- Pivot for a folding handle inside a channel; it also carries the lifting load.
- Datum: the middle of the channel. The walls are 6 mm thick and their outer faces are 111 mm apart.
- Both walls have a 3.05 mm hole on one line, countersunk to 3.6 mm outside.
- The handle's two eyes have 3.3 mm bores, centred 43.5 mm either side of the middle. The handle can float 2 mm each way.
- Each eye pulls with up to 60 N, square to the rod.
- It goes in from one side at the bench, must not work loose and may not stand out of the walls. A punch must be able to drive it out for service.
- Water drops and alcohol wipes; no grease.
- We use 6,000 a year.

The rod bends between wall and eye. With the handle floated to one side, the lever from mid-wall to the eye's centre is 11 mm, so 60 N × 11 mm / 2.65 mm³ gives 250 MPa on a 3 mm rod. Cold-drawn stainless 304 wire yields at 500 MPa or more, and it resists water without a coating that could wear.

It is cut to 111 mm, flush with both walls, and its ends are chamfered 0.3 mm to find the holes.

A rod tight over its whole length would have to be forced through both walls. So the rod is plain and slips through, except for a straight knurl of 3.15 mm over 5 mm near one end. That length lies inside the wall on the side the rod enters from, and bites there by 0.1 mm. No clip or thread is needed, and a punch on the other end drives it out.

The model, in CadQuery:

```python
"""Handle rod."""

import cadquery as cq

BRIDGE_W = 111
BRIDGE_WALL = 6
ROD = 3
ROD_CHAMFER = 0.3
KNURL, KNURL_D = 5, 3.15  # only its driven end bites, and a flat ram sets it flush with the wall

rod = (
    cq.Workplane("XY")
    .circle(ROD / 2)
    .extrude(BRIDGE_W / 2, both=True)
    .faces("<Z or >Z")
    .edges()
    .chamfer(ROD_CHAMFER)
)

# straight knurl, drawn over its crests
knurl = (
    cq.Workplane("XY", origin=(0, 0, (BRIDGE_W - BRIDGE_WALL) / 2))
    .circle(KNURL_D / 2)
    .extrude(KNURL / 2, both=True)
)

result = rod.union(knurl)
```
